- The head of a reception robot nods between a servo on one side and a free bearing on the other. This part carries the free bearing.
- Datum: the inner ring face of that bearing, on the nodding axis.
- Bearing, outward from the datum: 8 mm bore, 5 mm wide, inner ring 10.6 mm outside. It comes on from outside with the head's side plate.
- Support: an upright nylon wall, 8 mm thick, whose outer face lies 0.5 mm inward of the datum. Its back can be reached with a hex key during assembly.
- Load: about 2 N, half the weight of the 0.45 kg head, plus knocks. The head nods 20 degrees each way.
- Indoor use, and it must come out again for repair.
- One a year.

The load is next to nothing; what matters is a journal that stands square in soft nylon. So the axle has a 10.4 mm body, 5 mm long, that sinks 4.5 mm into the wall and bottoms there. The last 0.5 mm stands proud and meets the bearing's inner ring, which is 10.6 mm across, so the outer ring runs free.

An M4 thread in the back, 6 mm deep, takes a screw through the remaining 3.5 mm of wall. It draws the body onto its floor and lets it out again. The thread ends 1 mm inside the journal, where 2 mm of steel is left round it.

The journal is 8 mm for a light press in the bearing, 5 mm long, with a 0.4 mm lead. It is turned from 303 stainless, with journal and body cut in one chucking.

CAD program (build123d, mm):

```python
"""Stub axle."""

from functools import cache
from build123d import *

F688 = (8, 16, 5, 18, 1.1)
K5 = 0.005
STUB_D = 10.4
STUB_BODY = 5
STUB_THREAD = 6


def turned(points):
    """A turned piece from its half section: (diameter, z) corners."""
    with BuildPart() as p:
        with BuildSketch(Plane.XZ):
            with BuildLine():
                Polyline(*[(d / 2, z) for d, z in points], close=True)
            make_face()
        revolve(axis=Axis.Z)
    return p.part


JOURNAL = [(STUB_D, 0), (F688[0] + K5, 0), (F688[0] + K5, 0.4 - F688[2]), (F688[0] - 0.8, -F688[2]), (0, -F688[2])]  # of an F688 bearing, along -Z from its shoulder


@cache
def make_stub_axle():
    """Carries the head's free bearing; a screw from behind draws it onto the floor of its seat in the nylon wall."""
    end = STUB_BODY - STUB_THREAD
    return turned([(0, end), (4, end), (4, STUB_BODY), (STUB_D - 0.8, STUB_BODY), (STUB_D, STUB_BODY - 0.4), *JOURNAL])


result = make_stub_axle()
```
